The stopper for a small water tank's filling hole, opened by hand before each mopping run.

- Hole: 12 mm across, in a plastic wall 2 mm thick.
- The hole lies in a recess 2.4 mm deep, 19 mm wide and 30 mm long with round ends. From the hole's centre the recess reaches 9.5 mm one way and 20.5 mm the other. The tank slides in under a shell, so nothing may rise above the recess.
- Air pressure inside is up to 5 kPa while mopping; no air or water may escape.
- It must come out with a fingernail and survive years of use.
- 200,000 a year.

The pressure pushes with only 0.005 × 113 = 0.6 N, so a tight elastic fit is enough, and a thread would only add height. Silicone stays soft in water and takes little set.

The neck is 12.6 mm across in the 12 mm hole, so it seals all round. Below the wall a bead of 13.6 mm snaps out and holds the plug. Under it the plug tapers to 10.8 mm, which finds the hole by itself. The lower part is hollow, so that the bead can fold inward on its way through and strip off the mould.

An 18 mm flange, 2 mm thick, covers the hole and ends 0.4 mm below the recess's edge. A tab 8 mm wide reaches 15 mm from the centre, toward the recess's long end. There 5.5 mm stay free for the fingernail.

CAD program (CadQuery, mm):

```python
"""Fill plug."""

import cadquery as cq

FILL_D = 12

r = FILL_D / 2
plug = (
    cq.Workplane("XZ")
    .moveTo(0, 2)
    .lineTo(r + 3 - 0.6, 2)
    .tangentArcPoint((r + 3, 2 - 0.6), relative=False)
    .lineTo(r + 3, 0)
    .lineTo(r + 0.3, 0)
    .lineTo(r + 0.3, -2.1)
    .lineTo(r + 0.8, -2.6)
    .lineTo(r - 0.6, -5)
    .lineTo(r - 2, -5)
    .lineTo(r - 2, 0)
    .lineTo(0, 0)
    .close()
    .revolve(360, (0, 0), (0, 1))
)

# pull tab
tab = cq.Workplane("XY").moveTo(r + 4.5, 0).rect(9, 8).extrude(1.4).edges("|Z").fillet(2)

result = plug.union(tab)
```
